Each drive wheel of a small floor toy is turned and carried by one of these, at about 540 rpm and up to 10.5 mN m when stalled; 400,000 are needed a year, and one design must serve both sides. Distances run outward from the gearbox's middle: a 10-tooth pinion of module 0.3, 20 degrees, shifted +0.3, lies at 5.9 to 7.5 mm with its axis 6 mm away, the gearbox wall stands at 7.8 to 9 mm with a 4.1 mm bore, and the wheel's hub begins at 9.2 mm and has a socket 3.65 mm deep, 3.92 mm round with flats 3.22 mm apart. A steel axle reaches to 11 mm on both sides and lines the wheels up; it is 1.7 mm and knurled on the left, where it must grip, and 1.5 mm and smooth on the right, where it must run free.

One acetal moulding joins gear, journal and wheel seat, so no separate joint has to pass the torque between them. A 6 mm centre distance gives 2 x 6/0.3 - 10 = 30 teeth, on a face from 6.3 to 7.5 mm. At stall they carry 10.5/4.5 = 2.3 N.

A 5.6 mm shoulder ends at 7.7 mm and takes the side thrust on the gearbox wall, with 0.1 mm of play. The 4 mm journal runs in the 4.1 mm bore. Beyond 9.2 mm it has flats 3.3 mm apart, 0.08 mm over the wheel's socket, so the wheel presses on and cannot slip round. A 0.3 mm chamfer starts it.

The 1.62 mm bore serves both sides: the knurl bites by 0.08 mm, and the smooth end has 0.12 mm of play. The gate lies in a dimple on the inner face.

The model, in CadQuery:

```python
"""Axle gear. Its journal runs in the gearbox wall, and the wheel is pressed on two flats."""

import math
import cadquery as cq

GATE_WELL, GATE_SUNK = 1.2, 0.25  # a wheel's pin gate lies this far below its running face
MODULE, SHIFT, BACKLASH = 0.3, 0.3, 0.06
PINION_TIP, DEDENDUM = 0.9, 1.35  # in modules; the deep roots leave room for the play of the bores
AXLE_TEETH = 30
AXLE_BORE = 1.62
JOURNAL_D = 4
JOURNAL_FLATS = 3.3
JOURNAL_END = 12.7
BOX_HALF = 9
BOX_INSIDE = 7.8
OUTER_GEARS = 6.3
FACE = 1.2
END_PLAY = 0.1
AXLE_GATE = 2.6
WHEEL_SEAT = BOX_HALF + 0.2  # the shoulder that a wheel is pressed against


def toward(start, distance, angle):
    return (start[0] + distance * math.cos(math.radians(angle)), start[1] + distance * math.sin(math.radians(angle)))


def gate_well(r, z, out):
    """The dimple for a pin gate, in a face at z that looks up (1) or down (-1)."""
    depth = 2 * GATE_SUNK
    return cq.Solid.makeCone(
        GATE_WELL / 2,
        GATE_WELL / 2 + depth * math.tan(math.radians(10)),
        depth,
        cq.Vector(0, r, z - out * GATE_SUNK),
        cq.Vector(0, 0, out),
    )


def tooth_shift(teeth):
    return SHIFT if teeth < 17 else -SHIFT


def tip_radius(teeth):
    return MODULE * (teeth / 2 + (PINION_TIP if teeth < 17 else 1) + tooth_shift(teeth))


def gear_outline(teeth, z=0.0):
    """Involute teeth of 20 degrees, the first on +x."""
    pressure, shift = math.radians(20), tooth_shift(teeth)
    pitch, tip = MODULE * teeth / 2, tip_radius(teeth)
    base, root = pitch * math.cos(pressure), pitch - MODULE * (DEDENDUM - shift)
    thickness = MODULE * (math.pi / 2 + 2 * shift * math.tan(pressure)) - BACKLASH

    def involute(r):
        angle = math.acos(min(1, base / r))
        return math.tan(angle) - angle

    def half(r):
        return math.degrees(thickness / 2 / pitch + involute(pitch) - involute(r))

    radii = (root, (max(base, root) + tip) / 2, tip)
    outline = cq.Workplane("XY", origin=(0, 0, z)).moveTo(*toward((0, 0), root, -half(root)))
    for k in range(teeth):
        rising, falling = ([toward((0, 0), r, 360 * k / teeth + way * half(r)) for r in radii] for way in (-1, 1))
        if k:
            outline = outline.lineTo(*rising[0])
        outline = (
            outline.threePointArc(rising[1], rising[2])
            .lineTo(*falling[2])
            .threePointArc(falling[1], falling[0])
        )
    return outline.close()


def journal_flats(z, length, play=0.0):
    flats = cq.Workplane("XY", origin=(0, 0, z)).rect(JOURNAL_FLATS + play, 2 * JOURNAL_D).extrude(length)
    return cq.Workplane("XY", origin=(0, 0, z)).circle((JOURNAL_D + play) / 2).extrude(length).intersect(flats)


shoulder = (
    cq.Workplane("XY", origin=(0, 0, OUTER_GEARS + FACE))
    .circle(JOURNAL_D / 2 + 0.8)
    .extrude(BOX_INSIDE - END_PLAY - OUTER_GEARS - FACE)
)
journal = (
    cq.Workplane("XY", origin=(0, 0, OUTER_GEARS + FACE))
    .circle(JOURNAL_D / 2)
    .extrude(WHEEL_SEAT - OUTER_GEARS - FACE)
)
end = journal_flats(WHEEL_SEAT, JOURNAL_END - WHEEL_SEAT).faces(">Z").edges().chamfer(0.3)

result = (
    gear_outline(AXLE_TEETH, OUTER_GEARS)
    .extrude(FACE)
    .union(shoulder)
    .union(journal)
    .union(end)
    .faces(">Z")
    .workplane(origin=(0, 0, JOURNAL_END))
    .hole(AXLE_BORE)
    .cut(gate_well(AXLE_GATE, OUTER_GEARS, -1))
)
```
